We need the main bearing for a gear motor's output shaft; it also centres the unit in the customer's machine. Take the inner face of the gearbox cover as zero, outward positive.

The cover is 1.5 mm thick with a 10.00 mm hole, entered from inside. Beyond it lies the customer's plate, 4 mm thick, with a 10 mm hole that should drop over the bearing. The shaft's journal is 5.96 mm and turns at 65 rpm. On the inside, a 12 mm steel shim 0.2 mm thick runs against the bearing; its near face may lie 0.5 mm inside the cover. It brings up to 10 N along the shaft.

The worst side load is 398 N, at stall: 212 N from a pull of 80 N at the shaft's tip and 186 N from the output gear, when both act the same way. Grease is present, and some dust from outside. 100,000 a year.

At 65 rpm a plain bearing is enough, and phosphor bronze runs well on steel with grease. Stock bushes don't have the centring boss, so this one is turned, with seat and bore cut in one holding to keep them concentric.

The bore is 5.5 mm long. Less its 0.2 mm chamfers, 398 N gives 398 / (5.96 × 5.1) = 13 MPa, which phosphor bronze bears easily at a standstill. It is cut to 6.03 mm, because pressing in can close it by up to 0.03 mm; at least 0.04 mm of play is left.

Outside there are three diameters. The seat is 10.06 mm over the first 1.2 mm of the cover's thickness. The boss beyond it is 9.96 mm and 3.5 mm long, so it passes the cover's hole and doesn't stand through the customer's plate. The taper between seat and boss lies inside the cover, from 1.2 to 1.5 mm. In the first 0.3 mm outside the cover it would keep that plate from lying flat: a plain 10 mm hole would jam on it 0.18 mm short of the cover. A 12 mm flange, 0.5 mm thick, stops the bush on the cover and gives the shim a face as wide as itself.

The model, in CadQuery:

```python
"""Front bush."""

import cadquery as cq

TIGHT = 0.03
PLAY = 0.04
LEAD_IN, SMALL_LEAD_IN = 0.3, 0.2
COVER_T = 1.5
JOURNAL_D = 6
FRONT_BORE = JOURNAL_D + TIGHT  # closes by up to 0.03 when the bush is pressed in
BOSS_D, BOSS_H, FLANGE_D, FLANGE_T = 10, 3.5, 12, 0.5  # the front bush centres the unit in its host


def turned(profile):
    """A solid of revolution from (diameter, z) corners."""
    return (
        cq.Workplane("XZ")
        .polyline([(d / 2, z) for d, z in profile])
        .close()
        .revolve(360, (0, 0, 0), (0, 1, 0))
    )


def front_bush_profile():
    """z = 0 is the cover's inner face, under the flange. Here z runs inward, against the brief: the boss points to -z. The seat's taper ends at the cover's outer face, so the customer's plate lies flat."""
    end, seat = -COVER_T - BOSS_H, BOSS_D + 2 * TIGHT
    return [(FRONT_BORE, end), (BOSS_D - 2 * LEAD_IN, end), (BOSS_D - PLAY, end + LEAD_IN), (BOSS_D - PLAY, -COVER_T), (seat, LEAD_IN - COVER_T), (seat, 0), (FLANGE_D, 0), (FLANGE_D, FLANGE_T), (FRONT_BORE, FLANGE_T)]


blank = turned(front_bush_profile())
bush = blank.edges(cq.selectors.RadiusNthSelector(0)).chamfer(SMALL_LEAD_IN)

result = bush
```
